Job: cover the gap between a robot joint's standing flange and its turning housing, and be the surface that slides. Heights are from the flange's rim.
- The housing's mouth is a flat face at 3.5 mm, from 55.4 to 58 mm radius. It turns at up to 180°/s, both ways.
- Inside the gap stand ten screws whose washers reach a radius of 54.5 mm.
- A rubber ring on the flange will surround the part, squeeze it inward and press it against the housing with 7 to 10 N.
- The joint is already screwed together when the part goes in, so it must pass over the 116 mm rim.
- Drag below 0.1 N m, without grease, in dust and coolant splashes.
- Nothing may stand out beyond 58 mm radius.

We need 9,000 a year.

Dry sliding with little drag points to PTFE. At a friction of 0.15, 10 N on a 56.5 mm radius drags with 0.085 N m.

The section is an angle. A 0.8 mm sleeve of 109.35 mm bore floats round the washers, with 0.17 mm to spare as turned. A 0.6 mm face reaches out to 57.8 mm radius and lies on the housing, just inside its edge. The sleeve starts 0.3 mm above the flange, so the ring is free to follow the housing.

A closed ring could not get in. I cut it once, 0.4 mm wide and at 60° to the radius. It springs open over the rim, and the surrounding rubber draws it shut. At this slant that takes 0.8 mm out of the circumference and 0.13 mm off the radius, so 0.05 mm stays free round the washers. The slanted cut makes a longer way in for dirt than a radial one.

The ring is turned, since PTFE cannot be injection moulded like ordinary plastics and the section is simple.

CAD program (FreeCAD, mm):

```python
"""Large slide ring."""

import math
import FreeCAD as App
import Part
from FreeCAD import Vector

SLIDE_WALL, SLIDE_FACE, SLIDE_PLAY, SCARF, SCARF_GAP = 0.8, 0.6, 0.35, 60, 0.4  # the seams' PTFE rings, and the angle and width of their cut

r, out, mouth = 58, 65.5, -59
seam_pcd, washer, lip = 100, (9, 0.8), 3  # seam
rim_top = lip - out


def polar(r, angle):
    return r * math.cos(math.radians(angle)), r * math.sin(math.radians(angle))


scarf_y = round(polar(r - 2, SCARF)[1], 1)


def half_section(outside, inside):
    """The face that a turned piece is revolved from."""
    points = [Vector(x, 0, z) for x, z in [*outside, *inside[::-1]]]
    return Part.Face(Part.makePolygon(points + points[:1]))


def slide_ring_profile():
    """A PTFE angle ring: its sleeve floats round the seam's screws, and its face slides on the housing's mouth."""
    bore, low, top = (seam_pcd + washer[0] + SLIDE_PLAY) / 2, 0.3, mouth - rim_top
    return [(bore + SLIDE_WALL, low), (bore + SLIDE_WALL, top - SLIDE_FACE), (r - 0.2, top - SLIDE_FACE), (r - 0.2, top)], [(bore, low), (bore, top)]


piece = half_section(*slide_ring_profile()).revolve(Vector(0, 0, 0), Vector(0, 0, 1), 360)
scarf = Part.makeBox(r / 2, SCARF_GAP, 20, Vector(r / 4, scarf_y - SCARF_GAP / 2, -10))

result = piece.cut(scarf)
Part.show(result)
```
